An optical detector 444 mm wide and 159 mm high needs a front flap, 800 a year, that carries its controls and folds 80° down to give access to a flow cell. Measured from the housing's lower front edge, the two hinges of 0.5 N m have their pins at x = ±197, height 6.5 and 12 mm before the painted steel wall, with 3 mm arms and leaf holes 14 and 24 mm above the pins. The flap bears a lens-shaped keypad of 310 × 25 mm, readable from above, with a 1.5 mm lead at x = 56, and a badge of 48 × 58 mm; two 1.6 mm tubes must enter past its right edge at heights 48 and 52 while it is shut.

One moulding in ABS V0, with 3 mm walls, gives the curved face, the hinge bosses and the seats for keypad and badge together.

The top edge slopes back by 25° over a 30 mm flat. That turns the keypad up towards the user and leaves 2.5 mm below its middle and, after the top's draft, 1.9 mm above; towards its ends the curved face narrows the lower margin to about 0.6 mm. A small hole beside its middle passes the lead. The badge's flat seat is 1.2 mm deep at its middle but, as the face is bowed, only 0.1 mm at its top and foot; pressed down between the seat's flanks, the badge is placed for gluing.

The rim stops 2.5 mm before the steel wall, so the 1.6 mm tubes pass unpinched. Only two magnet bosses, at x = ±197 and height 129, reach the wall.

The flap is pulled by its upper edge. With magnets of about 10 N each this takes (20 N × 0.122 m + 1.0 N m) / 0.152 m = 23 N. That is too much for fingernails, and the rim's 2.5 mm gap alone would give only them a hold. So the top wall has a notch from the rim, 80 mm wide about the middle and 12 mm deep, which opens the gap to 14.5 mm for the fingertips. Open, about 0.5 kg at 80 mm makes 0.4 N m, which the hinges' 1.0 N m hold.

The part in CadQuery (millimetres):

```python
"""Optics door."""

import math
import cadquery as cq

W, H, FRONT, BOW, TILT = 444, 159, 40, 8, 25  # width, height; the front's depth, its bow over the height, the tilt of its brow
WALL, DRAFT, RIM, CORNER, EDGE, PLAN_BOW = 3, 1.5, 2.5, 6, 3, 6
COVE = WALL / 2
SHUT_OFF = 3  # the lean of an opening's edges, along which core and cavity shut on each other
BROW = 30  # slant height
KEYPAD_H = 25
KEYPAD_WALL = 1.8
GATE_POCKET, GATE_POCKET_DEEP = (5, 3), 0.6  # in the fronts, under the gates of keypad and badge
KEYPAD_LEAD_X = 56
BADGE_W = 48
BADGE_H = 58
BADGE_SINK = 1.2
BOSS_D, BOSS_HOLE, BOSS_DRAFT = 5.6, 2.3, 0.1
MAGNET_D, MAGNET_T, MAGNET_BOSS = 8, 3, 11  # about 10 N each on the painted sheet
OPTICS_CREASE_Z = 34
OPTICS_GRIP_W, OPTICS_GRIP_DEEP = 80, 12  # the notch in the top wall, from the rim, for the fingertips
CREASE = (2.5, 1.2)
HINGE_IN = 6.5
HINGE_OUT = 12
HINGE_LEAF = 2.5
LEAF_SCREWS = (14, 24)
NOTCH_X, NOTCH_Y, NOTCH_W = (1.5, HINGE_IN + 1), -5.5, 5  # the floor of the door's notch for the arm, from the pin
FLAP_HINGES_X = 197
FLAP_MAGNET = 15


def drafted(x0, x1, z0, z1, radius, y0, y1, draft=DRAFT):
    """A rounded panel across y, drawn from y0 to y1 with draft."""
    panel = cq.Sketch().rect(x1 - x0, z1 - z0).vertices().fillet(radius)
    return (
        cq.Workplane("XZ", origin=((x0 + x1) / 2, y0, (z0 + z1) / 2))
        .placeSketch(panel)
        .extrude(y0 - y1, taper=draft)
    )


def depth(x, z):
    """How far the front stands before the sheet metal."""
    return FRONT - PLAN_BOW * (2 * x / W) ** 2 - BOW * (2 * z / H - 1) ** 2


def bowed(inset):
    half = W / 2 + 10 - inset
    sections = []
    for z in (-10, H / 2, H + 10):
        left, middle, right = [(x, inset - depth(x, z)) for x in (-half, 0, half)]
        sections.append(
            cq.Workplane("XY", origin=(0, 0, z))
            .moveTo(*left)
            .threePointArc(middle, right)
            .lineTo(half, 10)
            .lineTo(-half, 10)
            .close()
            .val()
        )
    return cq.Workplane(obj=cq.Solid.makeLoft(sections))


def brow():
    """The flat that slopes back along the top edge and carries the keypad."""
    tilt = math.radians(TILT)
    low = H - BROW * math.cos(tilt)
    up = cq.Vector(0, math.sin(tilt), math.cos(tilt))
    origin = cq.Vector(0, -depth(0, low), low) + up * (BROW / 2)
    return cq.Plane(origin, cq.Vector(1, 0, 0), cq.Vector(1, 0, 0).cross(up))


def badge_seat():
    z = H - BROW * math.cos(math.radians(TILT)) - 2 - BADGE_H / 2
    rise = depth(0, z + 0.5) - depth(0, z - 0.5)
    normal = cq.Vector(0, -1, -rise).normalized()
    return cq.Plane(cq.Vector(0, -depth(0, z), z) - normal * BADGE_SINK, cq.Vector(1, 0, 0), normal)


def shield(grow, height):
    w, h = BADGE_W / 2 + grow, BADGE_H / 2 + grow
    return (
        cq.Workplane("XY")
        .moveTo(w, h)
        .lineTo(-w, h)
        .radiusArc((0, -h), -1.5 * BADGE_H)
        .radiusArc((w, h), -1.5 * BADGE_H)
        .close()
        .extrude(height)
        .edges("|Z")
        .fillet(2)
    )


def front_body(inset):
    y0 = -RIM + (1 if inset else 0)
    body = drafted(inset - W / 2, W / 2 - inset, inset, H - inset, CORNER - inset, y0, -FRONT - 5)
    body = body.intersect(bowed(inset))
    if not inset:
        body = body.faces("<Y").edges().fillet(EDGE)
    above = cq.Workplane(brow()).workplane(offset=-inset).rect(2 * W, 2 * H).extrude(100)
    return body.cut(above)


def cones(points, d, length, taper):
    """Cones that point to the front and grow by a half angle of taper."""
    end = d / 2 + length * math.tan(math.radians(taper))
    return cq.Workplane(
        obj=cq.Compound.makeCompound(
            [cq.Solid.makeCone(d / 2, end, length, cq.Vector(*p), cq.Vector(0, -1, 0)) for p in points]
        )
    )


def front_shell(screws, magnets):
    """The wall between the body and its room, with bosses for screws and magnets, cored down to the wall."""
    length = FRONT + 10
    screw_bosses = cones(screws, BOSS_D, length, 0.6).cut(cones(screws, BOSS_HOLE, length, -BOSS_DRAFT))
    magnet_bosses = cones(magnets, MAGNET_BOSS, length, 0.6).cut(cones(magnets, MAGNET_D - 1, length, -0.6))

    # rounds the corners of the room, all but those of the side that is open
    room = (
        front_body(WALL)
        .edges()
        .filter(lambda e: e.BoundingBox().ymax < -10)
        .fillet(COVE)
        .cut(screw_bosses)
        .cut(magnet_bosses)
    )
    return (
        front_body(0)
        .cut(room)
        .union(cones(magnets, MAGNET_BOSS, RIM, 0.6))  # what stands above the rim
        .cut(cq.Workplane("XZ").pushPoints([(x, z) for x, _, z in magnets]).circle((MAGNET_D + 0.3) / 2).extrude(MAGNET_T))
    )


def gate_pocket(on, y, taper):
    """Room for the vestige of a gate, under a piece that is glued on."""
    return cq.Workplane(on).center(0, y).rect(*GATE_POCKET).extrude(-GATE_POCKET_DEEP, taper=taper)


def crease(z):
    y0, y1 = -FRONT - 5, -RIM - 8
    return cq.Workplane("XY").box(2 * W, y1 - y0, CREASE[0]).translate((0, (y0 + y1) / 2, z)).cut(bowed(CREASE[1]))


hinges_x = (-FLAP_HINGES_X, FLAP_HINGES_X)
leaf_points = [(x, -HINGE_OUT - HINGE_LEAF / 2, HINGE_IN + z) for x in hinges_x for z in LEAF_SCREWS]
flap_magnets = [(x, 0, H - 2 * FLAP_MAGNET) for x in hinges_x]

door = front_shell(leaf_points, flap_magnets)

# notches for the arms of the hinges
for x in hinges_x:
    door = door.cut(
        drafted(
            x - NOTCH_W / 2, x + NOTCH_W / 2, HINGE_IN - NOTCH_X[1], HINGE_IN - NOTCH_X[0], 0.4,
            NOTCH_Y - HINGE_OUT, 0, -SHUT_OFF,
        )
    )

door = door.cut(
    drafted(-OPTICS_GRIP_W / 2, OPTICS_GRIP_W / 2, H - 2 * WALL, H + WALL, 1, -RIM - OPTICS_GRIP_DEEP, 0, -SHUT_OFF)
)

# seats of keypad and badge
badge = shield(0.2, BADGE_SINK + 1).val().moved(badge_seat().location)
lead = cq.Solid.makeCone(2.8, 3.2, 16, brow().origin + cq.Vector(KEYPAD_LEAD_X, 8, 0), cq.Vector(0, -1, 0))
door = (
    door.cut(cq.Workplane(obj=badge))
    .cut(gate_pocket(badge_seat(), (BADGE_H - GATE_POCKET[1]) / 2 + 0.2, 15))
    .cut(gate_pocket(brow(), (KEYPAD_WALL - KEYPAD_H) / 2, 45))
    .cut(cq.Workplane(obj=lead))  # for the keypad's lead
)

door = door.cut(crease(OPTICS_CREASE_Z))

result = door
```
